This part hangs an 84 N stage light from a pipe clamp and lets its head tilt; 4,000 are needed a year, for use in rain. Measured from the tilt axis, it runs on 12 mm bushes, with its arms outside friction pads whose outer faces are 256 mm apart, and on each side an 8 mm locking stud with a 16 mm washer swings at 23.5 mm radius, 95 degrees either way from the direction of the clamp, where it must be stopped. A folding leg is held inside each arm by M4 countersunk screws at 63 and 75 mm from the axis, heads flush, and its folded crossbar reaches 234 mm. The clamp has a 50 mm wide foot and one central M12 bolt, tightened on a 24 mm washer inside the crossbar through a 26 mm hole in the folded leg, and the part must not let go at 840 N.

A U of one strap does the whole job: laser-cut, bent and powder-coated. The crossbar's outer face is 241 mm from the axis, which leaves 4 mm over the folded leg.

The strap is 40 x 3 mm. The load pulls it away from the clamp's foot, so the bolt's washer holds it. It collapses by yielding right through at the edge of that washer and at the arms, 117.5 mm apart, so in S355 it carries at most 4 x 355 MPa x 90 mm3 / 117.5 mm = 1,090 N. S235 would carry at most 720 N, so it is ruled out.

Each arm widens to 80 mm at the pivot. The 9 mm arc slot then keeps 12 mm of metal outside it at its sides, and the washer has a flat face to slide on. The slot's ends are the tilt stops. The M4 holes are countersunk to 8.4 mm, so that the heads sink flush. The clamp hole is 13 mm, with a 6 mm hole 57 mm to each side.

CAD program (FreeCAD, mm):

```python
"""Outer yoke, upside down from how it hangs: the tilt axis is x, and the clamp's crossbar lies below it, at -z."""

import math
import FreeCAD as App
import Part
from FreeCAD import Vector


def polar(radius, *angles):
    return [Vector(0, radius * math.cos(math.radians(a)), radius * math.sin(math.radians(a))) for a in angles]


YOKE_X, YOKE_T, YOKE_L, STRAP, YOKE_BEND = 128, 3, 241, 40, 31
DISC_R, DISC_TOP, LOCK_R, SLOT_W, SLOT_END = 40, 16, 23.5, 9, 95
CLAMP_D = 13
CLAMP_PITCH = 57
SIDE_HOLE_D = 6
HINGE = 63
STOP_R = 12
SINK_D = 8.4
BUSH_D = 12
NECK_R = 30


def block(half_width, bottom, bend):
    """A block wider than any blank, with its two lower corners rounded."""
    half_depth = DISC_R + 1
    box = Part.makeBox(2 * half_width, 2 * half_depth, DISC_R - bottom, Vector(-half_width, -half_depth, bottom))
    corners = [e for e in box.Edges if e.CenterOfMass.z < bottom + 1 and abs(e.CenterOfMass.x) > 1]
    return box.makeFillet(bend, corners)


def strap(inner, thickness, length, bend):
    """A U of sheet, wider than any blank, seen along y."""
    return block(inner + thickness, -length, bend + thickness).cut(block(inner, thickness - length, bend))


def prism(curves, depth):
    """A closed outline in the yz plane, extruded by depth to both sides."""
    face = Part.Face(Part.Wire([c.toShape() for c in curves]))
    return face.translated(Vector(-depth, 0, 0)).extrude(Vector(2 * depth, 0, 0))


def arc_slot(radius, end, pin, width, depth):
    """A slot that stops a pin at two angles, counted from straight down."""
    play = math.degrees((width - pin) / 2 / radius)
    right = end - play - 90
    r_out, r_in = radius + width / 2, radius - width / 2
    out_right, out_left = polar(r_out, right, 180 - right)
    in_right, in_left = polar(r_in, right, 180 - right)
    mid_right, mid_left = polar(radius, right, 180 - right)
    cap_right, cap_left = polar(width / 2, 90 + right, 90 - right)
    return prism(
        [
            Part.Arc(out_right, Vector(0, 0, -r_out), out_left),
            Part.Arc(out_left, mid_left + cap_left, in_left),
            Part.Arc(in_left, Vector(0, 0, -r_in), in_right),
            Part.Arc(in_right, mid_right + cap_right, out_right),
        ],
        depth,
    )


def yoke_arm(length, depth):
    """The outline of the outer yoke's arms, with the pivot at the origin."""
    half = STRAP / 2
    # the shoulders fall 1 in 2 from the top corners until they meet the disc
    rise = DISC_TOP + half / 2
    shoulder_x = (rise + math.sqrt(rise**2 + 5 * (DISC_R**2 - rise**2))) / 2.5
    shoulder_y = rise - shoulder_x / 2
    # the neck fillets touch both the disc and the strap
    neck_x = half + NECK_R
    neck_y = -math.sqrt((DISC_R + NECK_R) ** 2 - neck_x**2)
    touch = DISC_R / (DISC_R + NECK_R)
    touch_x, touch_y = neck_x * touch, neck_y * touch
    middle = (180 + math.degrees(math.atan2(-neck_y, -neck_x))) / 2
    neck_mid = Vector(0, neck_x, neck_y) + polar(NECK_R, middle)[0]

    top_left, top_right = Vector(0, -half, DISC_TOP), Vector(0, half, DISC_TOP)
    shoulder_left, shoulder_right = Vector(0, -shoulder_x, shoulder_y), Vector(0, shoulder_x, shoulder_y)
    touch_left, touch_right = Vector(0, -touch_x, touch_y), Vector(0, touch_x, touch_y)
    neck_left, neck_right = Vector(0, -half, neck_y), Vector(0, half, neck_y)
    end_left, end_right = Vector(0, -half, -length), Vector(0, half, -length)
    arm = prism(
        [
            Part.LineSegment(top_left, top_right),
            Part.LineSegment(top_right, shoulder_right),
            Part.Arc(shoulder_right, Vector(0, DISC_R, 0), touch_right),
            Part.Arc(touch_right, neck_mid, neck_right),
            Part.LineSegment(neck_right, end_right),
            Part.LineSegment(end_right, end_left),
            Part.LineSegment(end_left, neck_left),
            Part.Arc(neck_left, Vector(0, -neck_mid.y, neck_mid.z), touch_left),
            Part.Arc(touch_left, Vector(0, -DISC_R, 0), shoulder_left),
            Part.LineSegment(shoulder_left, top_left),
        ],
        depth,
    )
    bore = Part.makeCylinder(BUSH_D / 2 + 0.3, 2 * (depth + 1), Vector(-depth - 1, 0, 0), Vector(1, 0, 0))
    return arm.cut(arc_slot(LOCK_R, SLOT_END, 8, SLOT_W, depth + 1)).cut(bore)


part = yoke_arm(YOKE_L, YOKE_X + YOKE_T).common(strap(YOKE_X, YOKE_T, YOKE_L, YOKE_BEND))

for x, diameter in ((0, CLAMP_D), (-CLAMP_PITCH, SIDE_HOLE_D), (CLAMP_PITCH, SIDE_HOLE_D)):
    part = part.cut(Part.makeCylinder(diameter / 2, YOKE_T, Vector(x, 0, -YOKE_L)))

for side in (-1, 1):
    inward = Vector(-side, 0, 0)
    for z in (-HINGE, -HINGE - STOP_R):
        outside = Vector(side * (YOKE_X + YOKE_T), 0, z)
        part = part.cut(Part.makeCylinder(2.25, YOKE_T, outside, inward))
        # a 90 degree countersink is as deep as its radius
        part = part.cut(Part.makeCone(SINK_D / 2, 0, SINK_D / 2, outside, inward))

result = part
Part.show(result)
```
